People walk beside a roller conveyor whose rollers are driven by chains along one side. Cover that side, and the top as far as possible.

Take the floor, the frame's outer face and the first roller's axis as datum. The roller axes are 263 mm high. The chains run in two rows that reach from 3 to 87 mm outside the frame, between 203 and 323 mm high, and stick out 60 mm before the first axis. A lift tower starts 2,450 mm beyond that axis and has guards of its own. Bearing housings end 20 mm inside the frame's face.

Three lugs tapped M10 stand 97 mm out and 156 mm high, at 80, 1,185 and 2,290 mm. The guard must come off for greasing. One per line, 20 a year.

An angle folded from 3 mm S235 covers the side and most of the top with one bend, and a flap on a second bend covers the end before the first axis.

It is 2,510 mm long. It starts 70 mm before the first axis and ends 10 mm short of the tower. The upright runs from 110 to 348 mm, well below the chains' lower run. Bolted flat on the lugs, its inner face is 10 mm from the outer chain, and the top passes 22 mm over the chains.

The top flange is 115 mm wide, measured from the outer face. It ends 15 mm inside the frame's face, 5 mm short of the bearing housings, and covers both chains. At 90 mm it would end 10 mm outside the frame and leave the last 7 mm of the inner chain open from above, though nothing stands in the way there. The gap that is left behind its edge has to be judged on the first line.

Before the first axis the chain turns round its sprocket 10 mm inside the guard's end, where a hand could reach it if the end were open. So the upright has a flap at this end, 230 mm high and folded in toward the frame. Up to 195 mm over the floor it is 90 mm wide, to pass the frame's side beam, and above that 115 mm like the flange, so that it covers the inner chain, which is the one that turns here. It clears the chain by 7 mm. Its top ends 5 mm under the flange, and a notch in the upright parts the two bends. The gap behind the flap's edge has to be judged on the first line too.

Three 11 mm holes take M10 bolts. The guard weighs about 21 kg and comes off sideways. It is painted on its own, since nothing is welded to it.

The model, in CadQuery:

```python
"""Chain guard."""

import cadquery as cq

CLEAR = {4: 4.5, 5: 5.5, 6: 6.6, 8: 9, 10: 11, 12: 13.5, 16: 17.5, 20: 22}
PANEL = 3
OUT_GUARD_Y, OUT_GUARD_Z, OUT_GUARD_LUGS, OUT_LUG_Z = (-7470, -4960), (110, 348), (150, 1255, 2360), 156


def cuboid(x0, x1, y0, y1, z0, z1):
    return cq.Workplane("XY", origin=(x0, y0, z0)).box(x1 - x0, y1 - y0, z1 - z0, centered=False)


def make_chain_guard():
    """Its outer face lies on x = 0, and x runs in toward the frame. y is the height over the floor; z starts at the guard's end, 70 mm before the first roller's axis.
    A flap covers that end."""
    t, (low, high) = PANEL, OUT_GUARD_Z
    width, narrow, step, top = 115, 90, 195, high - 8  # of the flange and the flap; of the flap beside the frame's side beam, up to the step's height; the flap's top
    inner, outer = 1.5 * t, 2.5 * t  # radii of the bends
    screws = (
        cq.Workplane("YZ")
        .pushPoints([(OUT_LUG_Z, z) for z in OUT_GUARD_LUGS])
        .circle(CLEAR[10] / 2)
        .extrude(t)
    )
    corner = cuboid(-1, 2 * t, low - 1, top + t, -1, 3 * t)  # makes way for the flap's bend, and leaves a notch between the two bends
    angle = (
        cq.Workplane("XY")
        .moveTo(0, low)
        .lineTo(0, high - outer)
        .tangentArcPoint((outer, outer))
        .lineTo(width, high)
        .lineTo(width, high - t)
        .lineTo(t + inner, high - t)
        .tangentArcPoint((-inner, -inner))
        .lineTo(t, low)
        .close()
        .extrude(OUT_GUARD_Y[1] - OUT_GUARD_Y[0])
        .cut(corner)
        .cut(screws)
    )
    flap = (
        cq.Workplane("ZX", origin=(0, low, 0))
        .moveTo(3 * t, 0)
        .lineTo(outer, 0)
        .tangentArcPoint((-outer, outer))
        .lineTo(0, width)
        .lineTo(t, width)
        .lineTo(t, t + inner)
        .tangentArcPoint((inner, -inner))
        .lineTo(3 * t, t)
        .close()
        .extrude(top - low)
        .cut(cuboid(narrow, width + 1, low - 1, step, -1, t + 1))
    )
    return angle.union(flap)


result = make_chain_guard()
```
